A screwed cover at the eye end of a telescope. It keeps water off four alignment screws, and stops the eyepiece from being screwed out too far.

- Datum: the holder's flat flange, on the sight line; distances run toward the eye.
- Holder: M26 x 0.75 outside thread from 3.2 to 8 mm. The alignment screws lie at 1.6 mm.
- O-ring on the flange: 26 mm bore, 1 mm cord, to be squeezed to 0.85 mm.
- Eyepiece: its collar, 23 mm across, has its outer face at 10 mm in mid-setting and must stop at 10.5. Beyond it the body is 20.9 mm across, with an O-ring at 11.7 mm, in the middle of a groove 1.3 mm wide.
- The eyepiece ends at 18 mm; fingers need at least 4 mm of it.
- Screwed out further, it would strike the instrument's deck.
- IP65; removed for adjustment. 3,000 a year.

The stop must stand at 10.5 mm every time the cover is put back. So the cover screws down until its rim meets the flange, metal on metal, and the stop's height is cut from that same rim. A recess 0.85 mm deep inside the rim squeezes the O-ring by the right amount at the same moment.

The M26 x 0.75 thread runs from there to a relief under the stop. The stop is the inner face of a lip 2.5 mm thick, bored to 21 mm. The 23 mm collar cannot pass it, and the eyepiece's O-ring runs in that bore. The lip is just long enough to hold the O-ring's groove over the full 0.5 mm of travel each way.

The cover ends at 13 mm, which leaves 4.5 mm of eyepiece to grip even when it is screwed right in. Outside it is 31 mm across, so the wall over the thread is 2.5 mm.

Its fits are all round one axis, so it is turned from 6061 and anodised black.

The model, in CadQuery:

```python
"""Reticle cover. Seals the reticle's screws in, and is the eyepiece's outer stop.
z runs along the sight line toward the eye; the holder's flange, from which the brief measures, is at z = 63."""

import cadquery as cq

CORD_DEPTH = 0.85
TUBE_END = 60
EYEPIECE_X = 71
DIOPTRE = 0.5

COVER_THREAD = 26
HOLDER_FLANGE = TUBE_END + 3
EYE_COLLAR, EYE_SEAL_D = (EYEPIECE_X + DIOPTRE, EYEPIECE_X + DIOPTRE + 1.5), 21
EYE_STOP = EYE_COLLAR[1] + DIOPTRE
COVER_END = EYE_STOP + 2.5
COVER_SEAT = HOLDER_FLANGE + CORD_DEPTH

# The half section (r, z) of a round piece.
RETICLE_COVER = [
    (14.2, HOLDER_FLANGE),
    (15.5 - 0.3, HOLDER_FLANGE),
    (15.5, HOLDER_FLANGE + 0.3),
    (15.5, COVER_END - 1.5),
    (15.5 - 1.5, COVER_END),
    (EYE_SEAL_D / 2, COVER_END),
    (EYE_SEAL_D / 2, EYE_STOP + 0.3),
    (EYE_SEAL_D / 2 + 0.3, EYE_STOP),
    (13.2, EYE_STOP),
    (13.2, EYE_STOP - 1.3),
    (COVER_THREAD / 2, EYE_STOP - 1.3),
    (COVER_THREAD / 2, COVER_SEAT),
    (14.2, COVER_SEAT),
]

cover = cq.Workplane("XZ").polyline(RETICLE_COVER).close().revolve(360, (0, 0, 0), (0, 1, 0))

result = cover
```
